**Background:** The enclosure of a machining centre has rounded front corners. This part closes the right one, between the front panel and the side walls.

**Requirements** (from the enclosure's front face, right side face and the floor)
- It fills the corner from 370 mm, on top of the plinth, to 2183 mm, under the roof sheet. Plinth and roof have corners of 62 mm outside radius, and the three must line up.
- The front panel ends 70 mm from the side face in an inward flange, with clearance holes for M5 at 19 mm behind the front face.
- The side walls end 70 mm behind the front face in an inward flange, with the same holes 19 mm in from the side face.
- Holes in both flanges are at heights of 470, 900, 1500 and 2080 mm. The flanges are 2 mm thick.
- No screw may show outside.
- It carries no weight, but people lean on it. Coolant splashes inside. 120 a year.

I bend the corner from a single sheet, so there is no seam in the curve for coolant to find. It is 2 mm DC01, laser cut and powder coated, 1813 mm long.

The curve has 60 mm inside radius. With the sheet that makes 62 mm outside, in line with plinth and roof. Front and side each take up 70 mm, which leaves just enough flat beside the curve to bend a flange.

Both edges turn inward by 30 mm and lie flat against the flanges of panel and walls. The screws pass through those and into the post from within the enclosure, so none shows outside.

The eight M5 threads are cut straight into the post's flanges. In 2 mm of sheet that is 2.5 turns, which will do for a cover that carries no weight, and it saves eight nuts in a narrow corner. The flanges also stiffen the post along its whole height when someone leans on it.

The part in OpenSCAD (millimetres):

```openscad
// Right post. x = 0 is the middle of the enclosure, so its right side face is at x = 1350;
// y = 0 is the front face and z = 0 the floor.

$fn = 192;

HALF_WIDTH = 1350;
ROOF_TOP = 2185;
SHEET = 2;

PLINTH_Z = [20, 370];
POST = 70;     // what a corner post takes of front and side
POST_R = 60;   // its inside radius
PANEL_END = HALF_WIDTH - POST;
WALL_TOP = ROOF_TOP - SHEET;
RETURN = 30;
SCREW_IN = 19;
WALL_LINE = HALF_WIDTH - SCREW_IN;
POST_HEIGHTS = [470, 900, 1500, 2080];
SCREW_D = 5;   // M5 threads
eps = 0.1;

// A quarter turn, counterclockwise from a start angle.
function quarter(centre, radius, start) =
    [for (k = [0 : $fn / 4])
        let (a = start + 360 * k / $fn)
        centre + radius * [cos(a), sin(a)]];

// One face of the bent sheet, a gap inside the outer one.
function face(gap) = [
    [PANEL_END + gap, RETURN],
    each quarter([PANEL_END + 2 * SHEET, 2 * SHEET], 2 * SHEET - gap, 180),
    each quarter([HALF_WIDTH - POST_R - SHEET, POST_R + SHEET], POST_R + SHEET - gap, 270),
    each quarter([HALF_WIDTH - 2 * SHEET, POST - 2 * SHEET], 2 * SHEET - gap, 0),
    [HALF_WIDTH - RETURN, POST - gap]
];

function reversed(points) = [for (k = [len(points) - 1 : -1 : 0]) points[k]];

module bent_sheet() {
    translate([0, 0, PLINTH_Z[1]])
        linear_extrude(WALL_TOP - PLINTH_Z[1])
            polygon(concat(face(0), reversed(face(SHEET))));
}

module screw_hole() {
    translate([0, 0, -eps])
        cylinder(d = SCREW_D, h = SHEET + 2 * eps);
}

module right_post() {
    difference() {
        bent_sheet();
        for (z = POST_HEIGHTS) {
            // front screws
            translate([PANEL_END, SCREW_IN, z]) rotate([0, 90, 0]) screw_hole();
            // side screws
            translate([WALL_LINE, POST, z]) rotate([90, 0, 0]) screw_hole();
        }
    }
}

right_post();
```
